Hair wound round the brush is a common reason for returning a robot vacuum. Each robot therefore carries a small hand tool that cuts hair and combs out bristles.
- Stored in a tray under the robot's lid: 74.8 × 17.8 mm, corners of radius 3, 3.8 deep to the closed lid. It may not rattle much in a parcel.
- Cuts with a razor segment, 17 × 9 × 0.4 mm, sharp along one 17 mm side.
- A finger, a child's included, must not reach the edge.
- Combs dust and hair from nylon bristles.
- Held between thumb and finger, with light hand force; used dry, every week or two.
- 300,000 a year.

The tool fills its tray: 74 × 17 × 3.4 mm, with 0.4 mm of play all round and under the lid.

One end has a tapered slot, about 5 mm wide at the mouth and 3 at the blade's edge, which lies 8 mm in. Hair slides down to the edge; a finger doesn't fit. The rest of the blade is buried. At its full 17 mm the segment would be as wide as the tool, and its two ends would lie flush in the sides: a finger could touch both ends of the sharp edge, and only friction would keep the blade from sliding out sideways. The segment is therefore ordered cut from 17 to 13 mm, so that 2 mm of ABS closes each end. That no corner can scratch is still to be tested.

ABS is injected round the blade, so no screw or glue can let it go. The mould's halves grip the segment where it crosses the slot, which holds it in place while the plastic flows. Its ends touch no steel, so a jig must lay it in within 0.5 mm of the middle; that leaves about 1.5 mm of ABS at the thinner end.

The other end is a comb with four slots, 1.5 wide and nearly 12 deep; the teeth between them are about 1.7 thick. A recess 1.4 deep between comb and blade gives the thumb a hold and saves plastic.

CAD program (CadQuery, mm):

```python
"""Cleaning tool. A comb at one end; at the other a slot that leads hair to the blade and is too narrow for a finger."""

import math
import cadquery as cq

DRAFT, FINE_DRAFT = 1, 0.6  # degrees; the finer one in the comb's slots
THIN = 2
TOOL_L = 74
TOOL_W = 17
TOOL_T = 3.4


def lean(height, draft=DRAFT):
    """How far a drafted wall leans over that height."""
    return abs(height) * math.tan(math.radians(draft))


def oblong(length, width, r=1.0):
    return cq.Sketch().rect(length, width).vertices().fillet(r)


BLADE_Y, BLADE_L, BLADE_W, BLADE_T = TOOL_L / 2 - 17, 9, TOOL_W - 2 * THIN, 0.4  # plastic closes both ends of the blade


def make_tool_blade():
    return (
        cq.Workplane("YZ", origin=(0, BLADE_Y, TOOL_T / 2))
        .polyline([(0, -BLADE_T / 2), (BLADE_L - 1.5, -BLADE_T / 2), (BLADE_L, 0), (BLADE_L - 1.5, BLADE_T / 2), (0, BLADE_T / 2)])
        .close()
        .extrude(BLADE_W / 2, both=True)
    )


end = TOOL_L / 2
tool = cq.Workplane("XY").placeSketch(oblong(TOOL_W, TOOL_L, 3)).extrude(TOOL_T, taper=DRAFT)

# shallow pocket between the comb and the blade
y0, y1 = 16 - end, BLADE_Y - 4
pocket = (
    cq.Workplane("XY", origin=(0, (y0 + y1) / 2, TOOL_T))
    .placeSketch(oblong(TOOL_W - 5, y1 - y0, 2))
    .extrude(THIN - TOOL_T, taper=DRAFT)
)
tool = tool.cut(pocket)

# comb
slot_l, slot_w = 12 + 1.5, 1.5
inset = lean(TOOL_T, FINE_DRAFT)
comb_slot = (
    cq.Workplane("XY", origin=(0, 5 - end, TOOL_T))
    .slot2D(slot_l, slot_w, 90)
    .workplane(offset=-TOOL_T)
    .slot2D(slot_l - 2 * inset, slot_w - 2 * inset, 90)
    .loft(ruled=True)
)
for x in (-4.8, -1.6, 1.6, 4.8):
    tool = tool.cut(comb_slot.translate((x, 0, 0)))

# flared slot that leads to the blade, tangent to a circle at each end
ya, ra = BLADE_Y + BLADE_L - 2, 1.2
yb, rb = end + 2, 2.8
s = (rb - ra) / (yb - ya)
c = math.sqrt(1 - s**2)
hair_slot = (
    cq.Workplane("XY")
    .moveTo(-ra * c, ya - ra * s)
    .threePointArc((0, ya - ra), (ra * c, ya - ra * s))
    .lineTo(rb * c, yb - rb * s)
    .lineTo(-rb * c, yb - rb * s)
    .close()
    .extrude(TOOL_T)
)
tool = tool.cut(hair_slot).cut(make_tool_blade())

result = tool
```
